The robot crawls on two rubber tracks, and each needs a driving pulley. Measure along its axle from the track's middle, positive outward.

- Track: 18 mm wide, T5 teeth 1.2 mm high, for a pulley of 20 teeth and 15.5 mm tip radius.
- Gearbox output: a 7 mm square with 0.6° of draft, from −10.7 to +1, behind a 10 mm shoulder at −10.7.
- Axle: a fixed 3 mm steel pin through everything. The housing's boss faces you at +8.
- Side flanges: separate discs 1.2 mm thick that sit against your rim at ±9.5. Each has a 13.6 mm bore and a centring spigot, 25 mm across and 2.6 mm long.

Torque is 0.2 N m when climbing and 0.9 N m at most, both ways. It runs wet and gritty. 100,000 a year.

The pulley turns on a steel pin without a bearing and in water, so it is acetal, injection moulded.

The mould parts in the middle of the teeth. Draft of 0.6° then runs down to both ends, and the rim comes out 0.1 mm smaller in radius there. That is a crown, which helps to centre the track. The tooth gaps are about 0.1 mm deeper than the track's teeth.

A 2 mm web at the middle joins rim and hub and leaves a 25.4 mm seat on each side for the flanges' spigots. The hub is 12.8 mm across at the web, so it passes through the bore of the flange on the gearbox's side. On the other side it ends short of the flange.

A square socket, 7.2 mm at its mouth, takes the torque over the whole length of the gearbox's square, with the same draft. Beyond it, a 3.12 mm bore runs on the pin for 6.6 mm and centres the outer end. It ends at +7.8, 0.2 mm from the housing.

The part in build123d (millimetres):

```python
"""Drive pulley. Its axle is z, positive outward, and the track's middle lies at z = 95."""

import math
from build123d import *

WALL = 2
DRAFT = 1
FINE_DRAFT = 0.6
PLAY = 0.2  # running clearance between mouldings
TRACK_Z = 95
PULLEY_TEETH = 20
PULLEY_R = 15.5
BELT_TOOTH = 1.2
CROWNING = 0.05
FLANGE_T = 1.2
PULLEY_SEAT_D = 25.4
PULLEY_HUB_END = 102.8
PULLEY_Z = (85.5, 104.5)
SQUARE = 7
SQUARE_END = 96
AXLE_D = 3
AXLE_BORE = AXLE_D + 0.12


def slope(angle):
    return math.tan(math.radians(angle))


def cones(points, d, z0, z1, draft=0):
    """Round solids at the points: d across at z0, narrowing toward z1 by the draft."""
    length, r = abs(z1 - z0), d / 2
    planes = [Plane((x, y, z0), x_dir=(1, 0, 0), z_dir=(0, 0, z1 - z0)) for x, y in points]
    return [Solid.make_cone(r, r - length * slope(draft), length, p) if draft else Solid.make_cylinder(r, length, p) for p in planes]


def rounds(points, d, z0, z1, draft=0):
    add(cones(points, d, z0, z1, draft))


def holes(points, d, z0, z1, draft=0):
    add(cones(points, d, z0, z1, draft), mode=Mode.SUBTRACT)


def tapered(outline, z0, z1, draft=0):
    """The outline's faces raised or sunk from z0 to z1, narrowing by the draft."""
    solids = [Solid.extrude(face.translate((0, 0, z0)), (0, 0, z1 - z0)) for face in outline.faces()]
    neutral = Plane((0, 0, z0), z_dir=(0, 0, z1 - z0))
    return [s.draft([f for f in s.faces() if abs(f.normal_at().Z) < 0.5], neutral, draft) if draft else s for s in solids]


def prism(outline, z0, z1, draft=0, mode=Mode.ADD):
    add(tapered(outline, z0, z1, draft), mode=mode)


def pocket(outline, z0, z1, draft=0):
    prism(outline, z0, z1, draft, Mode.SUBTRACT)


def boxes(*spans, r=0):
    """One outline from rectangles (x0, x1, y0, y1), with its corners rounded by r."""
    with BuildSketch() as outline:
        for x0, x1, y0, y1 in spans:
            with Locations(((x0 + x1) / 2, (y0 + y1) / 2)):
                Rectangle(abs(x1 - x0), abs(y1 - y0))
        if r:
            fillet(outline.vertices(), r)
    return outline.sketch


def plate(size, at=(0, 0), r=0, grow=0):
    """A rectangle about a point, grown all round."""
    (x, y), (w, h) = at, (size[0] / 2 + grow, size[1] / 2 + grow)
    return boxes((x - w, x + w, y - h, y + h), r=r and r + grow)


ORIGIN = [(0, 0)]


def spun(points, count):
    return [[Vector(p).rotate(Axis.Z, k * 360 / count) for p in points] for k in range(count)]


def pulley(hub_d, hub_end):
    """A T5 pulley, 31.0 across. Its draft runs both ways from the middle and crowns it, and its flanges are separate discs."""
    r, floor = PULLEY_R + CROWNING, PULLEY_R - BELT_TOOTH - 0.1
    grooves = spun([(math.sqrt(r ** 2 - 1.5 ** 2), -1.5), (floor, -0.95), (floor, 0.95), (math.sqrt(r ** 2 - 1.5 ** 2), 1.5)], PULLEY_TEETH)
    teeth = Face(Wire.make_polygon([p for groove in grooves for p in groove]))
    with BuildPart() as wheel:
        for end, hub, way in zip(PULLEY_Z, (PULLEY_Z[0] - FLANGE_T, hub_end), (-1, 1)):
            web = TRACK_Z + way * WALL / 2
            prism(teeth, TRACK_Z, end, FINE_DRAFT)
            holes(ORIGIN, PULLEY_SEAT_D, end, web, FINE_DRAFT)
            rounds(ORIGIN, hub_d + 0.2, web, hub, DRAFT)
    return wheel.part


foot = PULLEY_Z[0] - FLANGE_T
with BuildPart() as wheel:
    add(pulley(SQUARE + 5.6, SQUARE_END + 1.8))
    rounds(ORIGIN, AXLE_D + 3.6, SQUARE_END, PULLEY_HUB_END, DRAFT)
    pocket(plate((SQUARE + PLAY, SQUARE + PLAY), r=0.5), foot, SQUARE_END + PLAY, FINE_DRAFT)
    holes(ORIGIN, AXLE_BORE, SQUARE_END, PULLEY_HUB_END)

result = wheel.part
```
